Behind its bladed rows, a turbomolecular pump needs a smooth spinning drum that drags gas along grooves in two fixed sleeves, first outside the drum and then back inside it. The drum shares a 24.08 mm (+0.021/0) aluminium shaft seat with the rows and turns at 60,000 rpm, in any mounting position. With the end face of the last row's hub as datum, the outer sleeve (bore 76.8 mm) runs from 1.5 to 30 mm, the inner sleeve (72.5 mm outside, the outer edge of its free end bevelled 1.5 mm) from 8 to 30 mm, and a fixed wall joins them at 30 mm, where the gas must be able to turn; the rotor's second set of M3 balance screws also belongs here, and 1,500 are made a year.

Two faces of one thin drum do the work, so the gaps at speed matter most. Drum and web are turned in one piece from 7075-T6, with the bore and both drum faces cut in one chucking so that they run true.

- **Stress:** at 76 mm across, the rim moves at 239 m/s and bears 2,810 × 239² = 160 MPa, about a third of yield.
- **Gaps:** that stress grows the radius by 160/71,700 × 38 = 0.08 mm. The outer gap is therefore 0.4 mm at rest. The inner gap opens with speed, so the 73 mm bore can start only 0.25 mm from its sleeve.
- **Length:** 28.5 mm leaves 1.5 mm before the end wall for the gas to turn.
- **Web:** 7 mm thick, it grips the shaft and closes the drum's inlet end, so gas must go round the rim. It stays 1 mm from the inner sleeve. A 1 mm bevel fills the corner where the drum begins.
- **Balance:** twelve M3 holes lie on a 48 mm circle in the web, and do not break through.

The model, in build123d:

```python
"""Drag hub."""

from build123d import *

EDGE = 0.5  # usual chamfer
M3 = 3
DISC_BORE = 24
DRUM_D, DRUM_BORE, DRUM_L, DRUM_WEB = 76, 73, 28.5, 7
HUB_OUT = [(DRUM_D, 0, 0.3), (DRUM_D, DRUM_L, 0.3)]
HUB_IN = [(DISC_BORE, 0, EDGE), (DISC_BORE, DRUM_WEB, EDGE), (DRUM_BORE, DRUM_WEB, 1), (DRUM_BORE, DRUM_L, 0.3)]
HEAD_BALANCE, HUB_BALANCE = [PolarLocations(radius, 12).locations for radius in (20, 24)]
BALANCE_TAP, BALANCE_CORE, BALANCE_DEPTH, POINT = 4.5, 2.5, 5.5, 0.3  # a drill's point is so long for each mm across
BALANCE_HOLE = [(0, -BALANCE_DEPTH - POINT * BALANCE_CORE), (BALANCE_CORE, -BALANCE_DEPTH), (BALANCE_CORE, -BALANCE_TAP), (M3, -BALANCE_TAP), (M3, 0)]


def turned(outside, inside=None):
    """The solid of revolution between two contours."""
    corners = outside + (inside or [(0, outside[0][1]), (0, outside[-1][1])])[::-1]
    with BuildPart() as body:
        with BuildSketch(Plane.XZ) as section:
            Polygon(*[(d / 2, z) for d, z, *_ in corners], align=None)
            for d, z, size in (c for c in corners if len(c) == 3):
                chamfer(section.vertices().sort_by_distance((d / 2, z, 0))[0], size)
        revolve(axis=Axis.Z)
    return body.part


hole = turned(BALANCE_HOLE, [(0, 0)])
with BuildPart() as hub:
    add(turned(HUB_OUT, HUB_IN))
    with Locations((0, 0, DRUM_WEB)), Locations(*HUB_BALANCE):
        add(hole, mode=Mode.SUBTRACT)

result = hub.part
```
